Design the body of a mopping robot's water tank. Its dock refills it from behind, and it must hold 50 ml below the level probe's tips, 45 mm above the floor. If the probe fails, the surplus must leave under the robot and not reach the electronics. It also has to breathe.

Datum: floor and robot centre.
- Room: 97 to 158 mm behind centre, 27 mm to each side, between two gearboxes and behind two water tubes.
- Below: two pads at 13.2 mm up, and a 7.6 mm drain hole in the 2.8 mm chassis floor (10 to 12.8 mm up), 137 mm behind centre on the centreline.
- Above: a lid with the pump closes it for good at 54 mm up. Its rim reaches 2.5 mm down inside. The pump's dip tube, 8 mm thick, hangs from it 124 mm behind centre on the centreline, down to 16.4 mm up; two 6.6 mm screw bosses, 132 mm behind centre and 16 mm to each side, end 46 mm up.
- Behind: a rubber valve with a 7 mm barrel, on the centreline 23 mm up, seats on a wall 154 mm behind centre.

Water with a little detergent. 50,000 a year.

Polypropylene stands water and detergent, and a lid of the same plastic can be welded on without a gasket. The body is a moulded tub, 54 x 50 mm at its rim and 40.8 mm high, with 2 mm walls that lean by 1° to leave the mould. The width leaves 2 mm to the room's limit on each side.

Below the probe's tips it holds about 49 x 45 x 30 mm, less the pipes inside: some 60 ml.

A standpipe on the centreline opens 50 mm up, 5 mm above the probe's tips and 4 mm under the lid. It lets air in and out, and carries any surplus down through the floor. Its foot, 7.2 mm thick, passes through the drain hole to the underside of the chassis, so no water runs inside. The bore is 4.4 mm at the foot and narrows upward for the mould's pin.

The refill port is a 6.7 mm hole, which grips the valve's 7 mm barrel. It takes the only slide.

The part in OpenSCAD (millimetres):

```openscad
// Tank.

$fn = 96;

DRAFT = 1;
DEEP_DRAFT = 0.6;
PAN_Z = 10;
FLOOR = 12.8;
SOCKET_Z = 23;
TANK = [100, 154, -25, 25];
TANK_TOP = 54;
TANK_WALL = 2;
OVERFLOW = [137, 0];
OVERFLOW_Z = 50;
eps = 0.01;

function grown(box, by) = [box[0] - by, box[1] + by, box[2] - by, box[3] + by];

// A round extruded from z = 0 (downward if the height is negative), narrowing as it goes.
// start and end lengthen it past its two faces, at the same slope.
module drafted(r, height, draft = DRAFT, start = 0, end = 0) {
    length = abs(height);
    mirror([0, 0, height < 0 ? 1 : 0])
        translate([0, 0, -start])
            cylinder(h = length + start + end,
                     r1 = r + start * tan(draft),
                     r2 = r - (length + end) * tan(draft));
}

// A rectangle with corners of radius r, drafted in the same way
module drafted_rect(box, r, height, start = 0) {
    hull()
        for (x = [box[0] + r, box[1] - r], y = [box[2] + r, box[3] - r])
            translate([x, y, 0])
                drafted(r, height, start = start);
}

module tank_port() {
    translate([TANK[1] - 4, 0, SOCKET_Z])
        rotate([0, 90, 0])
            cylinder(h = 50, d = 6.7);
}

module shell() {
    difference() {
        translate([0, 0, TANK_TOP])
            drafted_rect(TANK, 5, FLOOR + 0.4 - TANK_TOP);
        translate([0, 0, TANK_TOP])
            drafted_rect(grown(TANK, -TANK_WALL), 3,
                         FLOOR + 0.4 + TANK_WALL - TANK_TOP, start = eps);
        tank_port();
    }
}

difference() {
    union() {
        shell();
        // A standpipe vents it, and leads any surplus out under the robot
        translate([OVERFLOW[0], OVERFLOW[1], FLOOR + 1]) {
            drafted(7.4 / 2, OVERFLOW_Z - FLOOR - 1, DEEP_DRAFT);
            drafted(7.2 / 2, PAN_Z - FLOOR - 1);
        }
    }
    translate([OVERFLOW[0], OVERFLOW[1], PAN_Z])
        drafted(4.4 / 2, OVERFLOW_Z - PAN_Z, DEEP_DRAFT, start = eps, end = eps);
}
```
